Design the holder for one hobby servo in the joints of a small indoor humanoid. We need ten a year.

Datum: output axis, with z = 0 at the underside of the servo's ears.
- The case is 20 mm wide. It runs 10.1 mm to one side of the axis and 30.3 mm to the other, and down to z = -26.5. The lead leaves at the short end.
- Ear holes: 48 x 10 mm apart, M4.
- A fork turns with the output. Its idler pin, M3, sits on the axis behind the case, against a face at z = -32, and brings up to 34 N. The fork's web, with its screw tips, leaves a radius of 26 mm free round the short end.
- Limb bracket: flat against a face 14.5 mm beside the case's middle, with four M3 on a 14 mm circle centred 20.2 mm along the long end, z = -7.5.
- Ankle: four M3 in that face, 24 mm either side of the case's middle, at z = -7.5 and -18.5.
- Shoulder: the same circle, on the rear face.

Stall torque is 0.9 N m. The servo must come out with hand drivers.

The servo needs support at its ears and a pin behind it, and has to slide out sideways. One piece of 2 mm 5052 aluminium, laser cut and folded three times, gives a base, two ear posts and a rear wall. The fourth side and the ends stay open for the servo and its lead.

- The posts are 8.5 mm wide and start 0.3 mm clear of the case. At stall the ears push on them with 900 / 48 = 19 N.
- The base's inner face is 2.5 mm from the case, enough for 2.4 mm screw heads or nuts.
- Between the posts the base runs on as a tongue to z = 5.5, because the bracket's holes reach z = 1.1. Round reliefs 2 mm wide part it from the posts' bends.
- The wall has a 4.2 mm hole on the axis for a clinch nut, so the pin goes in with a driver alone.
- Overall length is 58 mm. The short end's corners sweep 23.8 mm, inside the 26 mm that the fork leaves free.
- Patterns are repeated at both ends, so one piece serves left and right.

The model, in CadQuery:

```python
"""Cradle. x = 0 is the case's middle, so the output axis stands at x = 10.1 or -10.1, whichever way round the servo sits; the base lies toward -y."""

import math
import cadquery as cq

SERVO_L = 40.4
SERVO_END = 10.1  # output to the nearer end of the case
SERVO_MID = SERVO_END - SERVO_L / 2
EAR_PITCH, EAR_ROW = 48, 10  # the ear nuts stand so near the case that it keeps them from turning
HORN_TOP = 18.5
T, BEND_R = 2, 2  # sheet and inside bend radius
BEND = T + BEND_R  # outer face to the start of a bend
BORE, BOLT_CIRCLE, BOLT_HOLE = 8, 14, 3.2
U_SPAN = 56
U_MID = HORN_TOP + T - U_SPAN / 2  # middle of a U bracket, in the servo's frame
SIDE = 14.5  # servo's middle to the outer face of the cradle's base
CRADLE_L, CRADLE_H, CRADLE_R = 58, 25.5, 2.5
CRADLE_FRONT, CRADLE_TAB, CRADLE_BACK = 5.5, -24, -32  # z of the tongue, the end tabs' rear edge and the wall's outer face
WALL_L, POST_W, RELIEF = 42, 8.5, 2
REAR_ROW = U_MID - 11
POST_HOLE, END_HOLE = 4.2, 3.6
CLINCH_HOLE = 4.2  # for M3 self-clinching nuts


def bolts(x=0, y=0, turn=0):
    """The four screw places round a pattern's centre."""
    return [(x + BOLT_CIRCLE / 2 * math.cos(math.radians(turn + a)), y + BOLT_CIRCLE / 2 * math.sin(math.radians(turn + a))) for a in range(0, 360, 90)]


def pattern(x=0, y=0, turn=0, bore=BORE):
    """The brackets' pattern, a bore and four screw holes round it, as holes (x, y, diameter)."""
    return [(x, y, bore)] + [(u, v, BOLT_HOLE) for u, v in bolts(x, y, turn)]


def circles(plane, holes):
    for x, y, d in holes:
        plane = plane.moveTo(x, y).circle(d / 2)
    return plane


END_HOLES = [(x, z, END_HOLE) for x in (-EAR_PITCH / 2, EAR_PITCH / 2) for z in (U_MID, REAR_ROW)]
BASE_HOLES = pattern(SERVO_MID, U_MID) + pattern(-SERVO_MID, U_MID) + pattern(0, REAR_ROW) + END_HOLES
WALL_HOLES = pattern(SERVO_MID, bore=CLINCH_HOLE) + pattern(-SERVO_MID, bore=CLINCH_HOLE)
POST_HOLES = [(x, y, POST_HOLE) for x in (-EAR_PITCH / 2, EAR_PITCH / 2) for y in (-EAR_ROW / 2, EAR_ROW / 2)]


def cradle_base():
    """The cradle's base between its three bends, drawn as (x, z) of the servo's frame about the case's middle."""
    slot_x = CRADLE_L / 2 - POST_W - RELIEF / 2
    return (
        cq.Workplane("XZ", origin=(0, -SIDE, 0))
        .moveTo(0, CRADLE_FRONT)
        .lineTo(slot_x - RELIEF / 2, CRADLE_FRONT)
        .lineTo(slot_x - RELIEF / 2, -BEND)
        .threePointArc((slot_x, -BEND - RELIEF / 2), (slot_x + RELIEF / 2, -BEND))  # bend reliefs
        .lineTo(CRADLE_L / 2, -BEND)
        .lineTo(CRADLE_L / 2, CRADLE_TAB)
        .lineTo(WALL_L / 2, CRADLE_TAB)
        .lineTo(WALL_L / 2, CRADLE_BACK + BEND)
        .lineTo(0, CRADLE_BACK + BEND)
        .mirrorY()
        .extrude(-T)
        .edges("|Y and >Z")
        .fillet(CRADLE_R)
        .edges("|Y and (<X or >X)")
        .edges("<Z")
        .fillet(CRADLE_R)
    )


def bend(x, width, face, inward):
    """A quarter-round bend from the base to a flange whose outer face is at z = face."""
    s = math.sqrt(0.5)
    return (
        cq.Workplane("YZ", origin=(x - width / 2, BEND - SIDE, face + inward * BEND))
        .moveTo(-BEND, 0)
        .threePointArc((-BEND * s, -inward * BEND * s), (0, -inward * BEND))
        .lineTo(0, -inward * BEND_R)
        .threePointArc((-BEND_R * s, -inward * BEND_R * s), (-BEND_R, 0))
        .close()
        .extrude(width)
    )


def flange(x, width, face, inward, length, radius):
    """A flange's flat part: from the end of its bend over length, with round corners at its free end."""
    return (
        cq.Workplane("XY", origin=(x, BEND - SIDE, face))
        .center(0, length / 2)
        .rect(width, length)
        .extrude(inward * T)
        .edges("|Z and >Y")
        .fillet(radius)
    )


post_x = CRADLE_L / 2 - POST_W / 2
flanges = [(0, WALL_L, CRADLE_BACK, 1), (-post_x, POST_W, 0, -1), (post_x, POST_W, 0, -1)]

cradle = cradle_base().cut(circles(cq.Workplane("XZ", origin=(0, -SIDE, 0)), BASE_HOLES).extrude(-T))
for x, width, face, inward in flanges:
    holes = circles(cq.Workplane("XY", origin=(0, 0, face)), WALL_HOLES if inward > 0 else POST_HOLES).extrude(inward * T)
    tab = flange(x, width, face, inward, CRADLE_H - BEND, CRADLE_R).cut(holes)
    cradle = cradle.union(bend(x, width, face, inward)).union(tab)

result = cradle
```
